Two strikes hang from the flat steel plate in a centrifuge's lid and dip through the deck as it shuts, so that the latch's hooks can pull the lid down. Each is held by two M6 x 16 screws, which come down through the 4.76 mm plate 14 mm apart from front to rear, centred over the hook. Below the plate's underside, each hook bears down on a face at 58 mm with a nose 4.76 mm thick, which comes in sideways and needs 17 mm of height above that face; a safety switch's lever, 4.3 mm wide and centred 11.2 mm in front of the hook's mid-plane, must be pressed to 68 mm, and the slot in the deck's rubber sill is 16.7 mm wide across and 32 mm long from front to rear. The usual pull is about 20 N, but a burst rotor may throw the lid up until the hook yields at about 6 kN, which the strike must outlast; it is wiped with 70% ethanol, and the yearly need is 4,000.

A closed window holds the hook better than an open notch, which could spread under a blow. The strike is therefore a plain bar, 27 x 68 mm, laser-cut from 12.7 mm S235 plate with a window of 11 x 22 mm. The hook has 3 mm free on each side and at least 5 mm above it.

The bridge under the window is 10 mm deep. At 6 kN it bends with 6,000 x 11 / 4 / 212 mm³ = 78 MPa if its whole thickness shares the load, a third of yield. With the hook at one face, the 8 mm legs take 6,000 x (1/203 + 6.35/430) = 118 MPa.

The width of 27 mm comes from the switch: the front edge has to reach over the lever, which ends 13.4 mm ahead of the hook's middle. The thickness leaves 2 mm on each side in the sill. Two M6 threads, 14 mm deep, are tapped into the top edge and end well above the window. Zinc plating follows.

The part in OpenSCAD (millimetres):

```openscad
// Strike, placed as with the lid shut: z is the height above the bench, +x the front.
// The lid plate's underside, from which the brief measures down, is at z = 330 (LID_PLATE);
// the hook bears at z = PIVOT_Z + REACH = 272.

$fn = 96;

SLAB = 12.7;
LID_PLATE = 330;
PIVOT_Z = 215;
REACH = 57;
STRIKE_W = 27;
STRIKE_END = 262;
STRIKE_HOLES = [-7, 7];
eps = 0.01;

// Holes down from the top face.
module holes(d, depth) {
    for (a = STRIKE_HOLES)
        translate([a, 0, LID_PLATE - depth])
            cylinder(d = d, h = depth + eps);
}

module rounded(size, r) {
    offset(r = r)
        square([size[0] - 2 * r, size[1] - 2 * r], center = true);
}

// Extrudes a profile drawn in (x, z), centred on y = 0.
module prism(width) {
    rotate([90, 0, 0])
        linear_extrude(height = width, center = true)
            children();
}

// The plate's outline, with its two lower corners rounded.
module outline(r) {
    hull() {
        for (x = [-1, 1])
            translate([x * (STRIKE_W / 2 - r), STRIKE_END + r])
                circle(r = r);
        translate([-STRIKE_W / 2, STRIKE_END + r])
            square([STRIKE_W, LID_PLATE - STRIKE_END - r]);
    }
}

module strike() {
    difference() {
        prism(SLAB) outline(1);
        prism(2 * SLAB)
            translate([0, PIVOT_Z + REACH + 11])
                rounded([11, 22], 2);
        holes(6, 14);
        holes(5, 18);
    }
}

strike();
```
